Stand-off between a ball joint and a moving plate, on the suspension of an off-road robot. Quantity: six a year.

The plate is aluminium, 4 mm thick, with an 8 mm hole. The joint's steel ball has an end face about 8 mm across and a 6 mm bore, and that face must stand 5 mm from the plate. One M6 x 30 screw runs through ball, stand-off and plate to a washer and lock nut on the far side, so everything between is clamped.

The joint's plastic eye tilts on its ball and needs air around it. Its link brings up to 110 N parallel to the plate, acting at the ball's centre, 11 mm from the plate. Expect dust and wet grass. The fitter would like the piece to stay in the plate while he fits the screw.

The clamp force must pass through metal only, so this is a small turned sleeve of 303 stainless, which stands the wet.

Its length from ball to plate is 5 mm, split in two. A 9 mm neck, 3 mm long, supports the ball's whole face and leaves air for the eye. Then a 14 mm flange, 2 mm thick, spreads the load on the aluminium. The link's force tips the joint with 110 N x 11 mm = 1.2 N m. Over the flange's 7 mm radius that adds about 170 N to the screw, which an M6 hardly notices.

A spigot of 8.03 mm presses into the 8 mm hole, so the piece stays put during assembly. It is 3.5 mm long, half a millimetre less than the plate, so the washer clamps the plate and not the spigot. The bore is 6.1 mm for the screw.

The part in build123d (millimetres):

```python
"""Link spacer."""

import math
from build123d import *

TIGHT = 0.01
LINK_SPACER = (9, 5)
LINK_FLANGE = (14, 2)
LINK_SPIGOT = (8, 3.5)


def broken(points):
    """A turned profile (r, z) in which a third number chamfers that corner."""
    out = []
    for k, (r, z, *size) in enumerate(points):
        for r1, z1, *_ in (points[k - 1], points[(k + 1) % len(points)]) if size else ():
            f = size[0] / math.hypot(r1 - r, z1 - z)
            out.append((r + (r1 - r) * f, z + (z1 - z) * f))
        out += [] if size else [(r, z)]
    return out


def section(points):
    with BuildSketch(Plane.XZ) as sketch:
        with BuildLine():
            Polyline(*broken(points), close=True)
        make_face()
    return sketch.sketch


def ball_seat(spigot, length):
    """The outside of what a rod end's ball is screwed to: a neck, a flange and a spigot."""
    (neck, high), (flange, thick) = LINK_SPACER, LINK_FLANGE
    return [(neck / 2, 0), (neck / 2, high - thick), (flange / 2, high - thick), (flange / 2, high), (spigot / 2, high), (spigot / 2, high + length, 0.3)]


LINK_SPACER_PROFILE = [(3.05, 0), *ball_seat(LINK_SPIGOT[0] + 3 * TIGHT, LINK_SPIGOT[1]), (3.05, LINK_SPACER[1] + LINK_SPIGOT[1])]

with BuildPart() as spacer:
    revolve(section(LINK_SPACER_PROFILE), Axis.Z)

result = spacer.part
```
